At the tail of a racing quadcopter three things need holding: an upright aerial tube, the battery leads and the video antenna's cable. One piece should do it, 500 times a year.

Datum: midway between the two rear posts' axes, at the lower deck's top face; x right, y forward.

- Posts at (±10.6, 0), 4.8 mm across and 5.0 over their knurl, 25 mm high. Another fitting takes the room on and behind the left one up to 12.6 mm.
- The upper deck starts at 25 mm and ends at y -3.6.
- The aerial tube is 3 mm across and stands behind the left post. Its 0.8 mm wire comes from below.
- Two leads, 2.3 mm across, rise behind the right post.
- The 1.2 mm antenna cable is held on the centreline, about 19 mm aft and 26 mm up. It carries 3 g at up to 107 m/s².
- Plugs and wires pass between the posts.
- Propeller circles of 76.2 mm are centred at (±54.3, 1.8).
- It gets hit in crashes.

The antenna pulls with only 0.003 x 107 = 0.3 N, so crashes decide the material: TPU, which folds and returns. It is moulded, with 1 degree of draft.

Two sleeves 8.5 mm high stretch over the posts, with 4.7 mm bores on 5.0 mm crests, and 0.4 mm lead-ins to start them. Being on two posts, the holder can't turn. The sleeves' outside leaves about 2 mm to the propellers.

From the sleeves two arms run aft and meet in a V. Its open middle lets wires and plugs through. The V rises behind the upper deck to put its tip at the cable's height, where a 2.4 mm cross hole through both arms takes a cable tie.

The left arm has a 2.9 mm socket that grips the tube over 5.5 mm, with a flared mouth. Its floor stops the tube, and a 2 mm hole there lets the wire in. The right arm has one slot for both leads, with 0.2 mm of play round them.

The model, in build123d:

```python
"""Antenna holder. Two sleeves and a rising V: aerial socket on the left, battery lead slot on the right, tie holes at the tip.

z = 0 is the sleeves' underside, 14.4 above the lower deck's top face; x and y are the brief's.
"""

import math
from build123d import *

POST_D = 4.8
REAR_POST = (10.6, -42.7)  # from the craft's middle; only x is used here
DRAFT = 1
MOUTH = 0.4
SLEEVE_BORE = POST_D - 0.1  # stretches 6% over the knurl's crests of 5; the holder pushes on with about 50 N
SLEEVE_R = 3.6
SLEEVE_H = 8.5
HOLDER_HALF = [(0, -23.9, 2.5), (10.6, -6.3, 3.2), (REAR_POST[0], 0, SLEEVE_R), (10.6, -6.3, 3.2), (4.3, -9.5, -3.5), (0, -20.9, -1.3)]
HOLDER_SIDE = [(5, 0), (5, SLEEVE_H), (-3.2, SLEEVE_H), (-5, 10.2), (-27, 16.2), (-27, 12), (-21, 8.3), (-9, 3.9), (-4.6, 0)]
MAST_AT, MAST_SEAT, MAST_GRIP = (-10.6, -6), 4.2, 5.5
LEAD_D, RED_AT, BLACK_AT = 2.3, (10, -8.7), (11.2, -6.3)
TIE_AT = (-19.2, 11.7)
TIE_HOLE = 2.4
TUBE_D = 3
TUBE_SEAT, AERIAL_HOLE = TUBE_D - 0.1, 2  # a tube pulls out with about 25 N
UP = (Align.CENTER, Align.CENTER, Align.MIN)
MAST_FOOT = Pos(*MAST_AT, MAST_SEAT)


def belt(circles, grow=0):
    """The face inside a belt laid anticlockwise round circles (x, y, r), grown by so much."""
    normals = [math.atan2(y1 - y0, x1 - x0) - math.acos((r0 - r1) / math.hypot(x1 - x0, y1 - y0))
               for (x0, y0, r0), (x1, y1, r1) in zip(circles, circles[1:] + circles[:1])]
    arcs = []
    for (x, y, r), on, off in zip(circles, normals[-1:] + normals, normals):
        sweep = (off - on) % math.tau if r > 0 else -((on - off) % math.tau)
        arcs.append([(x + (r + grow) * math.cos(on + sweep * t), y + (r + grow) * math.sin(on + sweep * t)) for t in (0, 0.5, 1)])
    return Face(Wire([edge for arc, after in zip(arcs, arcs[1:] + arcs[:1])
                      for edge in (Edge.make_three_point_arc(*arc), Edge.make_line(arc[2], after[0]))]))


def mirrored(circles):
    return [(-x, y, r) for x, y, r in reversed(circles)]


def drafted(circles, height, grow=0, z=0, draft=DRAFT):
    """The two faces of a loft that rises from z and draws in by the draft."""
    return [belt(circles, grow - rise * math.tan(math.radians(draft))).moved(Pos(Z=z + rise)) for rise in (0, height)]


def mouth(bore):
    """The lead-in of a bore that starts at z = 0 and runs along +z."""
    return Solid.make_cone(bore / 2 + MOUTH, bore / 2, MOUTH)


def holder_side():
    with BuildSketch() as side:
        Polygon(*HOLDER_SIDE, align=None)
        fillet(side.vertices().filter_by(lambda v: v.X < 0), 2)
    return side.sketch


with BuildPart() as holder:
    loft(drafted(HOLDER_HALF + mirrored(HOLDER_HALF[1:-1]), 2 * SLEEVE_H, 0.1), ruled=True)
    extrude(Plane.YZ * holder_side(), 2 * REAR_POST[0], both=True, mode=Mode.INTERSECT)
    with Locations((REAR_POST[0], 0), (-REAR_POST[0], 0)):
        Hole(SLEEVE_BORE / 2)
        add(mouth(SLEEVE_BORE), mode=Mode.SUBTRACT)
    with Locations(MAST_FOOT):
        Cylinder(TUBE_SEAT / 2, MAST_GRIP, align=UP, mode=Mode.SUBTRACT)
        Hole(AERIAL_HOLE / 2)
    with Locations(MAST_FOOT * Pos(Z=MAST_GRIP)):
        Cone(TUBE_SEAT / 2, TUBE_SEAT / 2 + 2 * MOUTH, 4 * MOUTH, align=UP, mode=Mode.SUBTRACT)
    loft(drafted([(*RED_AT, LEAD_D / 2), (*BLACK_AT, LEAD_D / 2)], 2 * SLEEVE_H, 0.2, draft=-DRAFT), ruled=True, mode=Mode.SUBTRACT)
    with Locations(Plane.YZ):
        with Locations(TIE_AT):
            Hole(TIE_HOLE / 2)

result = holder.part
```
